The jaw of a hand-worked sheet metal brake swings on eight pivots in line, one at each frame. This part is the axle of one pivot.

From the frame's middle outward, each pivot is built like this: a boss reaching 19.7 mm to each side, with two dry PTFE-lined bushes of 14 bore and 15 long; then, from 20 to 45 on each side, a hollow aluminium arm with 4 mm walls and a 14 bore. The two arms must be held firmly together as a pair, yet neither crushed nor squeezed against the boss.

The link pushes the pair of arms down with 3.46 kN and the sheet pushes it up with 2.26 kN, which leaves 1.2 kN for the pivot. The jaw turns only 7.2°, about two folds a minute. No one will oil it, and it stands in rain and dust for years. Yearly demand is 3,200.

The axle is a tube, so that an M10 bolt can pass through its 11 mm bore and hold both arms. It is 90 long, exactly the width over the arms. The bolt's washers therefore seat on its ends, and the steel takes the bolt's pull that would otherwise crush the hollow arms or pinch the frame's boss.

Outside it measures 13.95, which leaves 0.05 play in the bushes and lets it slide through the arms' bores. The load is light: 1,200 / (2 × 14 × 15) = 2.9 MPa on the bushes. The bolt's pull is the harder load. Inside the chamfers each end has 45 mm², which yields at 45 × 235 = 10.6 kN, and an M10 bolt of class 8.8 drawn fully tight pulls about 25 kN. Its self-locking nut is therefore tightened to only 12 N m beyond its own drag: 12 / (0.2 × 0.010) = 6 kN, or 133 MPa on the ends. With that limit, mild steel S235 is enough.

It is made from drawn tube, faced to length on the lathe, then ground on the outside, since that is the running face. Nickel plating keeps off rust, which would wear the bushes' lining. Both ends have a 0.3 chamfer, to enter arms and bushes without scraping them.

The part in CadQuery (millimetres):

```python
"""Pivot sleeve."""

import cadquery as cq

clear_m10 = 11
pivot_bore = 14
arm_gap = 40
running_play = 0.05
sleeve_lead = 0.3
arm_w = 25
arm_side = arm_gap / 2 + arm_w

bore = pivot_bore
hole = clear_m10

result = (
    cq.Workplane("XY")
    .circle((bore - running_play) / 2)
    .extrude(arm_side, both=True)
    .faces("<Z or >Z")
    .edges()
    .chamfer(sleeve_lead)
    .cut(cq.Workplane("XY").circle(hole / 2).extrude(arm_side, both=True))
)
```
